A forearm crutch needs its upper shaft, which slides over a 19.05 mm lower tube and sets the grip anywhere from 750 to 870 mm above the tip, in steps of 25 mm or less, under a load of 1 kN. Heights from the tip, with the grip at 822 mm: the lower tube ends at 400 and has two opposed 6 mm sprung buttons at 370, a sleeve round it ends at 104, an electronics pod of 22.5 mm bore sits from 692 to 775 and takes in leads at 755 through a 7 mm rubber sleeve, and the handle's 22.3 mm socket runs from 775 to 808. Hands touch it all along, the shop's tumbler takes only 350 mm, and 40 are needed a year.

Stock tube of 22.225 × 1.4 mm in 6061-T6 fits the handle and slides over the lower tube with 0.375 mm of play. It is sawn to 586 mm.

Eight pairs of 6.1 mm holes at 25 mm pitch put the grip between 722 and 897 mm, which covers the range asked for. At the lowest setting the tube ends 18 mm above the sleeve. At the highest it still overlaps the lower tube by 103 mm.

The tube is too long for the tumbler, so its edges are broken by machine: both ends are chamfered 0.4 mm, and every height hole is countersunk to 7.1 mm. That leaves about 0.9 mm of straight wall for each button, so 1 kN bears with 1,000 / (2 × 6 × 0.9) = 93 MPa, well under the yield of 6061-T6. A 7 mm hole in one wall at 755 lets the leads into the pod. Anodising follows.

The part in FreeCAD (millimetres):

```python
"""Upper tube."""

import FreeCAD as App
import Part
from FreeCAD import Vector

LEAD_IN = 0.4
UPPER_D = 22.225
UPPER_WALL = 1.4
UPPER_FROM = 222
UPPER_TOP = 808
BUTTON_D = 6
HEIGHT_HOLES = range(295, 471, 25)
HEIGHT_HOLE_MOUTH = 7.1
POD_LEAD_AT = 755
POD_LEAD_HOLE = 7
OVERSHOOT = 1  # the cutters run on past the outside of the tube


def ring_section(bore, outside, low, high, lead):
    """Half section of a ring, with its four corners chamfered."""
    r, R = bore / 2, outside / 2
    points = [
        (r + lead, low), (R - lead, low),
        (R, low + lead), (R, high - lead),
        (R - lead, high), (r + lead, high),
        (r, high - lead), (r, low + lead),
    ]
    points.append(points[0])
    return Part.Face(Part.makePolygon([Vector(x, 0, z) for x, z in points]))


def bore(d, z, outward):
    """A hole from the tube's axis out through one wall."""
    return Part.makeCylinder(d / 2, UPPER_D / 2 + OVERSHOOT, Vector(0, 0, z), outward)


def mouth(d, z, outward):
    """A 90 degree countersink, d wide at the outside of the tube."""
    size = d / 2 + OVERSHOOT
    apex = Vector(0, 0, z) + outward * (UPPER_D / 2 - d / 2)
    return Part.makeCone(0, size, size, apex, outward)


UPPER_TUBE = ring_section(UPPER_D - 2 * UPPER_WALL, UPPER_D, UPPER_FROM, UPPER_TOP, LEAD_IN)

tube = UPPER_TUBE.revolve(Vector(0, 0, 0), Vector(0, 0, 1), 360)

cutters = []
for k in (1, -1):
    outward = Vector(0, -k, 0)
    for z in HEIGHT_HOLES:
        cutters.append(bore(BUTTON_D + 0.1, z, outward))
        cutters.append(mouth(HEIGHT_HOLE_MOUTH, z, outward))
cutters.append(bore(POD_LEAD_HOLE, POD_LEAD_AT, Vector(0, -1, 0)))

result = tube.cut(cutters)
Part.show(result)
```
